In each of a robot arm's two shoulder joints, 300 joints a year, a hollow shaft carries the motor's rotor and drives a strain wave reducer at up to 1,600 rpm and 2.4 N m, while a 14 mm tube turns slowly inside it. Positions run from the front bearing's rear face, positive toward the reducer: 20 × 32 × 7 mm bearings at 0 to 7 and -45.5 to -38.5; a 20 mm lip seal at 9 to 13; the wave generator, 18 mm bore, at 15 to 25; a 17 mm lip seal at 26 to 29; the rotor ring, 51 mm bore, at -29.5 to -6.5; the brake's hub, 19 mm bore, from -45.5 back to -53.5; and an encoder ring, 18 mm bore, at -61.5 to -58.5. Grease must stay on the reducer's side.

Everything has to slide on from one end or the other, so the diameters step down both ways from a 54 mm collar. The rotor ring goes on from the tail, is bonded to a 50.95 mm seat and stops against that collar. The bearings stop against 23.5 mm shoulders.

Toward the reducer follow 20 mm for bearing and seal, 18 mm for the wave generator and 17 mm for the inner seal. Toward the tail they are 20, 19 and 18 mm. Press seats are up to 0.03 mm oversize, and the encoder's seat is 0.05 mm under for adhesive. Lead-in chamfers start the presses.

The bore is 15 mm, which leaves 0.5 mm round the tube and a 1 mm wall at the nose, where no torque passes. At the wave generator 2.4 N m gives about 4 MPa. I turn it from 42CrMo4, which hardens where the seal runs, and grind the seats in one set-up so they share an axis.

CAD program (CadQuery, mm):

```python
"""Shoulder rotor shaft. z points toward the reducer, and the front bearing's rear face lies at z = -1."""

import cadquery as cq

PRESS = 0.03
BOND = 0.05
LEAD = 0.5  # lead-in chamfer
BEARING_BORE = 20
BEARING_W = 7
FRONT_BEARING_Z = -1
INNER_SEAL_BORE = 17
SHAFT_NOSE_Z = 29
CASING_BACK = 9.5
SHAFT_BORE, SHAFT_SHOULDER, HUB_BORE, RING_BORE, GENERATOR_BORE, GENERATOR_Z = 15, 23.5, 19, 18, 18, (14, 24)
BRAKE_L = 12

stack_l, winding_l, rotor_bore = 23, 34, 51

# stations along the joint's axis
winding_z = FRONT_BEARING_Z - 1
stack_z = winding_z - (winding_l - stack_l) / 2
floor_z = winding_z - winding_l - 1
back_z = floor_z - CASING_BACK
brake_z = back_z - BRAKE_L


def shaft_steps():
    """(diameter, from, to) from the inner seal's track to the encoder ring's seat."""
    nose, hub, journal = GENERATOR_BORE + PRESS, HUB_BORE + PRESS, BEARING_BORE + 0.01
    marks = [SHAFT_NOSE_Z, GENERATOR_Z[1], GENERATOR_Z[0], FRONT_BEARING_Z, stack_z + 2, stack_z, stack_z - stack_l, back_z + BEARING_W,
             back_z + 0.3, brake_z - 1, brake_z - 4]
    diameters = [INNER_SEAL_BORE, nose, journal, SHAFT_SHOULDER, rotor_bore + 3, rotor_bore - BOND, SHAFT_SHOULDER, journal, hub, RING_BORE - BOND]
    return list(zip(diameters, marks, marks[1:]))


def shaft_section():
    """The shaft's outside from nose to tail, with a lead-in on each seat."""
    steps, points = shaft_steps(), []
    radii = [0, *(d / 2 for d, _, _ in steps), 0]
    for (_, top, bottom), before, r, after in zip(steps, radii, radii[1:], radii[2:]):
        if r > before:  # a small step is all chamfer
            if r - before > 0.9:
                points.append((r - LEAD, top))
            points.append((r, top - LEAD))
        else:
            points.append((r, top))
        if r > after:
            points.append((r, bottom + LEAD))
            if r - after > 0.9:
                points.append((r - LEAD, bottom))
        else:
            points.append((r, bottom))
    return points


outside = shaft_section()
shaft = (
    cq.Workplane("XZ")
    .polyline([(SHAFT_BORE / 2, outside[0][1]), (SHAFT_BORE / 2, outside[-1][1]), *outside[::-1]])
    .close()
    .revolve(360, (0, 0), (0, 1))
)

result = shaft
```
